Motors leave us with open connector sockets, and dirt gets in before the cables go on. Please design a cap that a fitter pushes on and pulls off by hand, without turning it.

The socket's barrel is 32 mm across. Measured down from its mouth, the barrel is plain except for a 0.5 mm chamfer at the mouth and a thread groove 0.4 mm deep between 8 and 10.2 mm. Screw heads stand round it from 14.4 mm down. A small chain will hang from the cap's middle; its barbed stud needs a 2.5 mm hole through 1.5 mm of material.

It should go on with less than 60 N and hold against 20 N. Expect oil on the fingers, and storage between -20 and 60 C. Each motor has two such sockets: 120,000 caps a year.

LDPE is soft enough to snap over the barrel and to be stripped off a mould core with its nibs, so a plain two-part mould will do.

The skirt, 1 mm thick at its rim, reaches 11.5 mm down, past the groove and 2.9 mm short of the screw heads. It clears the barrel by 0.1 mm at the top and 0.3 mm at its rim, which guides it on and gives the core its draft.

Four nibs, each 12 degrees long, sit 8.5 to 9 mm down and reach 0.3 mm inside the barrel's surface. Short nibs let the skirt bulge where they press and draw in between; a full ring would have to stretch all round. Their lower flank is the gentler one, 25° to the axis against 35°, so the cap goes on easily: with friction of 0.3, at 0.7 times the force that pulls it off. I estimate 21 N on and 30 N off, to be tested.

A brim 38.5 mm across and 3 mm thick gives oily fingers an edge to pull. Four ribs stand on the skirt for grip.

The model, in OpenSCAD:

```openscad
// Dust cap. z = 0 lies on the socket's mouth.

$fn = 96;

SOCKET_BARREL = 32;
CAP_BRIM = 38.5;
CAP_HIGH = 13;
CAP_WALL = 1.5;
CAP_SKIRT = 1;
CAP_STUD = 2.5;
// four snap into the socket's thread, so far under its mouth, where the skirt gives: 30 N to pull off
NIB = 0.3;
NIB_AT = 8.5;
NIB_ARC = 12;

barrel = SOCKET_BARREL / 2;
rim = CAP_WALL - CAP_HIGH;
mouth = barrel + 0.3;
skirt = mouth + CAP_SKIRT;

function xy(p) = [p[0], p[1]];
function unit(v) = v / norm(v);

// The arc of radius r that rounds corner p between its neighbours a and b.
function arc(a, p, b, r, steps = 16) =
    let (
        u = unit(a - p),
        v = unit(b - p),
        half = acos(u * v) / 2,
        out = -unit(u + v),
        side = unit(u - v),
        centre = p - out * r / sin(half)
    )
    [for (i = [0 : steps])
        let (t = (90 - half) * (1 - 2 * i / steps))
        centre + r * (cos(t) * out + sin(t) * side)];

// Half a round piece's section, from (r, z) corners; a third number rounds that corner.
module section(points) {
    n = len(points);
    polygon([
        for (i = [0 : n - 1])
            let (p = points[i])
            each (len(p) > 2
                ? arc(xy(points[(i + n - 1) % n]), xy(p), xy(points[(i + 1) % n]), p[2])
                : [p])
    ]);
}

module shell() {
    rotate_extrude()
        section([
            [CAP_STUD / 2, 0],
            [barrel + 0.1, 0, 0.4],
            [mouth, rim],
            [skirt, rim],
            [skirt + 0.2, -CAP_WALL, 0.4],
            [CAP_BRIM / 2, -CAP_WALL],
            [CAP_BRIM / 2 - 0.1, CAP_WALL, 0.6],
            [CAP_STUD / 2, CAP_WALL]
        ]);
}

module nib() {
    rotate([0, 0, -NIB_ARC / 2])
        rotate_extrude(angle = NIB_ARC)
            section([
                [mouth + 0.1, 1 - NIB_AT],
                [barrel - NIB, -NIB_AT],
                [barrel - NIB, -0.5 - NIB_AT],
                [mouth + 0.1, -2 - NIB_AT]
            ]);
}

module grip_rib() {
    high = CAP_HIGH - 5;
    translate([skirt - 0.1, 0, -1 - high])
        cylinder(h = high, r1 = 0.7, r2 = 0.9);
}

union() {
    shell();
    for (angle = [0 : 90 : 270]) {
        rotate([0, 0, angle]) nib();
        rotate([0, 0, angle + 45]) grip_rib();
    }
}
```
